Background: a lift carriage in a box stacker finds its home height when a steel bar on it passes a fixed inductive sensor. The tab holds that sensor on a mast post.

Requirements:
- Sensor M18 × 1, range 8 mm, 60 mm long, 70 g, held by two nuts 24 mm across flats and 4 mm thick.
- The post's outer face is 36 mm wide. The sensor's axis stands square to this face's plane, 30.5 mm beyond the face's inner edge.
- The bar's edge passes 8.5 mm inside that plane. The sensor must read it at a gap of 3 mm.
- The post's inner side is a roller track. Nothing may come through it.
- Dust, damp and some vibration; 25 needed a year.

A screw through the post would end in the roller track, so the tab is welded on. It is a flat laser-cut plate of 6 mm S235, painted with the mast.

It lies on the post's outer face with a 30 mm overlap and reaches out over the inner edge to the sensor. In all it is 80.5 mm long and 44 mm wide, which leaves room round the 24 mm nuts. The free corners have R10.

The hole is 18.5 mm, so the threaded sensor slides through and the two nuts set its depth. The face must stand 8.5 − 3 = 5.5 mm inside the post's plane. The front nut takes 4 mm of that, so it stays behind the sensor's face and out of the bar's way. Only 1.5 mm of the sensor stands out of the nut, so it must be a type for flush mounting. A non-flush one would sense the nut and the tab and could stay switched on.

CAD program (FreeCAD, mm):

```python
"""Sensor tab."""

import FreeCAD as App
import Part
from FreeCAD import Vector

THIN = 6
MAST_Y = 328  # from the middle of the mast to the post's back
POST_WALL = 12
TIE_Y = MAST_Y - 6  # the tab's welded edge, 6 short of the post's back
GUIDE_H = 40.5
GUIDE_PLAY, GUIDE_SHIM_T = 0.3, 1.2  # play of the carriage's rollers against the post, and the shim that sets it
BAR_T = 25
BAR_FACE = MAST_Y - POST_WALL - GUIDE_PLAY - GUIDE_H - GUIDE_SHIM_T
BAR_Y = BAR_FACE - BAR_T / 2
HOME_Y = BAR_Y
SENSOR_D = 18
SENSOR_HOLE_D = SENSOR_D + 0.5


def sensor_tab(reach):
    """About its sensor; the welded edge lies at x = reach."""
    tab = Part.makeBox(reach + 20, 44, THIN, Vector(-20, -22, -THIN / 2))
    corners = [e for e in tab.Edges if e.BoundBox.ZLength > THIN / 2 and e.CenterOfMass.x < 0]
    tab = tab.makeFillet(10, corners)
    hole = Part.makeCylinder(SENSOR_HOLE_D / 2, THIN + 2, Vector(0, 0, -THIN / 2 - 1))
    return tab.cut(hole)


result = sensor_tab(TIE_Y - HOME_Y)
Part.show(result)
```
